The upper shelf of a parts cart rests on a rail at each end, which must be removable. Datum: middle of the rail, x along it.

- It sits between two 40 mm square uprights whose facing sides are at x = -405 and 405.
- Flat corner plates on the cart's outer end face hold it, by one M6 screw each at x = -378 and 378, at mid-height.
- The shelf board lies on top. M5 screws come down at x = -300 and 300, 10 mm inboard of the rail's centre line.
- Nobody can hold a nut inside or behind it.
- Worst load: 700 N, the whole shelf, at mid-span.
- The uprights are welded and may be slightly out.
- 400 a year, indoors.

I use rectangular steel tube, 40 mm deep like the uprights and 50 mm high, with a 2 mm wall. Between the end screws, 700 N at the middle gives 132 N m and under 30 MPa; the sag is about 0.25 mm.

It is sawn to 806 mm, which leaves 2 mm at each end between the uprights. A welded frame this wide can be 2 mm out, and the paint on the four facing ends and sides takes another 0.3 mm, so a rail with only 0.5 mm at each end may not go in; this one still has 1.7 mm in all. Each upright can then stand 1 mm off its place, so I ask the corner plates' designer for 8 mm holes for the rail's M6 screws, so that these still meet their threads. Each of these screws gets an 18 mm washer, as its 10.5 mm head would barely cover the hole when it sits 1 mm off centre.

The screws need threads in a closed tube. Blind rivet nuts give them from outside: 9 mm holes for M6 in the outer wall and 7 mm holes for M5 in the top. The outer wall also has two 20 mm holes, at x = 244 and 314.

The rail is powder-coated on its own, with the holes plugged so that the rivet nuts seat on bare steel.

CAD program (CadQuery, mm):

```python
"""Shelf rail."""

import cadquery as cq

CART_HALF = 445
TUBE = 40
STOUT_WALL = 2
CROSS_L = 2 * (CART_HALF - TUBE)
RACK_H = 50
RACK_L = CROSS_L - 4  # 2 mm free at each end takes up the welded uprights' scatter and the paint
RACK_BOLT_X = 378
RACK_EYE_X, RACK_EYE_D = (244, 314), 20
PLY_SCREW_X = 300
PLY_SCREW_IN = 30
RIVET_NUT = {5: (7, 12.5, 5.5), 6: (9, 14.5, 6.5)}
SIDES = (-1, 1)


def tube_section(length, w, h, wall):
    """A rounded box tube along x, centred on the origin."""
    outer = cq.Workplane("XY").box(length, w, h).edges("|X").fillet(2 * wall)
    bore = cq.Workplane("XY").box(length, w - 2 * wall, h - 2 * wall).edges("|X").fillet(wall)
    return outer.cut(bore)


PLY_SCREW_Y = PLY_SCREW_IN - TUBE / 2

top = cq.Workplane("XY", origin=(0, 0, RACK_H / 2))
side = cq.Workplane("XZ", origin=(0, -TUBE / 2, 0))

tube = (
    tube_section(RACK_L, TUBE, RACK_H, STOUT_WALL)
    .copyWorkplane(top)
    .pushPoints([(s * PLY_SCREW_X, PLY_SCREW_Y) for s in SIDES])
    .circle(RIVET_NUT[5][0] / 2)
    .cutBlind(-STOUT_WALL)
    .copyWorkplane(side)
    .pushPoints([(s * RACK_BOLT_X, 0) for s in SIDES])
    .circle(RIVET_NUT[6][0] / 2)
    .cutBlind(-STOUT_WALL)
    .copyWorkplane(side)
    .pushPoints([(x, 0) for x in RACK_EYE_X])
    .circle(RACK_EYE_D / 2)
    .cutBlind(-STOUT_WALL)
)

result = tube
```
